Between two neighbouring ports of a module cage stands a sheet 0.35 mm thick. Its front edge needs a contact that earths the module on either side to it.

Measured from that edge, in mm:
- Each module slides past its face of the sheet at a gap of 0.15 when centred, entering from the front.
- The port is 13.3 high.
- Four slots through the sheet, 1.5 wide at 3.2 pitch and centred on the port's height, run from 7.6 to 8.7 behind the edge. Contacts of both sides may use them.

There is no panel contact here. The part is put on from the front, after the sheet is built in, and must stay on through repeated plugging. Three a cage, so 300,000 a year.

Both sides have the same job, so the spring is symmetrical: a foil wrapped round the edge, with four fingers on each face. Full-hard 301 at 0.05 mm keeps the finger force low. A fine progressive die forms the fingers flat, then wraps the nose.

The nose is 0.5 mm across and stands 0.075 mm past each face of the sheet, within the module's 0.15 mm gap. Behind it a flat land on each side takes laser spot welds, because friction alone would not hold the clip against a module being pulled out.

The fingers crest 0.49 mm from the sheet, so a centred module presses them by 0.34 mm. They come back to the sheet at the front edge of the slots, and their heels dip into them. The tips turn outward again to guide the clip over the edge. At 12.2 mm wide it fits the port's height.

The model, in FreeCAD:

```python
"""Divider spring. The sheet lies flat about z = 0, with its front edge on y = 0 and the port's height along x."""

import FreeCAD as App
import Part
from FreeCAD import Vector
from math import tan

PORT_W = 22.88
PITCH = 23.23
DIVIDER_T = round(PITCH - PORT_W, 2)
FOIL, NOSE_R, FOIL_R = 0.05, 0.2, 1  # thickness of the foil
LAND_Y, CREST_Y, BAR_END = 1.2, 3.6, 7.6
INNER_RISE = 0.45  # a centred module presses the fingers by 0.34
FOIL_SLIT, SLIT_FROM = 0.25, 1.6
TIP_W, TIP_FROM, TIP_END = 1.2, 7, 8.5
TIP_FLARE, FLARE_L = 0.1, 0.5  # tips turn away from the wall, and lead the clip over its edge
SIDE_W, SIDE_FINGERS, SIDE_PITCH = 12.2, 4, 3.2
X = Vector(1, 0, 0)


def folded(corners, t, r):
    """Section of a bent sheet, from the corners of its middle line and its inside radius."""
    corners = [Vector(0, y, z) for y, z in corners]
    here = corners[0] + X.cross((corners[1] - corners[0]).normalize()) * (t / 2)
    edges = []
    # Out along one skin, back along the other
    for run in (corners, corners[::-1]):
        ways = [(b - a).normalize() for a, b in zip(run, run[1:])]
        skins = [X.cross(way) * (t / 2) for way in ways]
        for i, corner in enumerate(run[1:-1]):
            angle = ways[i].getAngle(ways[i + 1])
            setback = (r + t / 2) * tan(angle / 2)
            leg = corner - ways[i] * setback + skins[i]
            last = corner + ways[i + 1] * setback + skins[i + 1]
            bulge = (last - leg).Length / 2 * tan(angle / 4)
            middle = (leg + last) * 0.5 + (ways[i] - ways[i + 1]).normalize() * bulge
            edges.append(Part.LineSegment(here, leg).toShape())
            edges.append(Part.Arc(leg, middle, last).toShape())
            here = last
        for end in (run[-1] + skins[-1], run[-1] - skins[-1]):
            edges.append(Part.LineSegment(here, end).toShape())
            here = end
    return Part.Face(Part.Wire(edges))


width = SIDE_W
fingers = SIDE_FINGERS
pitch = SIDE_PITCH
wall_t = DIVIDER_T

skin, nose = (wall_t + FOIL) / 2, NOSE_R + FOIL / 2
low = -nose
heel = TIP_END - FLARE_L
dip = INNER_RISE * (heel - BAR_END) / (BAR_END - CREST_Y)
finger = [(0, low), (LAND_Y, low), (CREST_Y, -skin - INNER_RISE), (heel, dip - skin), (TIP_END, -skin - TIP_FLARE)]

leaf = folded(finger, FOIL, FOIL_R).extrude(X * width)
outer = NOSE_R + FOIL
bend = Part.Face(Part.Wire([
    Part.Arc(Vector(0, 0, -outer), Vector(0, -outer, 0), Vector(0, 0, outer)).toShape(),
    Part.LineSegment(Vector(0, 0, outer), Vector(0, 0, NOSE_R)).toShape(),
    Part.Arc(Vector(0, 0, NOSE_R), Vector(0, -NOSE_R, 0), Vector(0, 0, -NOSE_R)).toShape(),
    Part.LineSegment(Vector(0, 0, -NOSE_R), Vector(0, 0, -outer)).toShape(),
])).extrude(X * width)
clip = bend.multiFuse([leaf, leaf.mirror(Vector(0, 0, 0), Vector(0, 0, 1))])
clip = clip.removeSplitter().translated(Vector(-width / 2, 0, 0))


def gaps(count, gap, start):
    """Row of boxes along x, centred on x = 0, that clear the sheet from y = start."""
    first = -(count - 1) * pitch / 2 - gap / 2
    return [
        Part.makeBox(gap, TIP_END, 4 * INNER_RISE, Vector(first + i * pitch, start, -2 * INNER_RISE))
        for i in range(count)
    ]


# Slits between the fingers, and their narrow tips
slits = gaps(fingers - 1, FOIL_SLIT, SLIT_FROM)
tips = gaps(fingers + 1, pitch - TIP_W, TIP_FROM)

result = clip.cut(slits).cut(tips).removeSplitter()
Part.show(result)
```
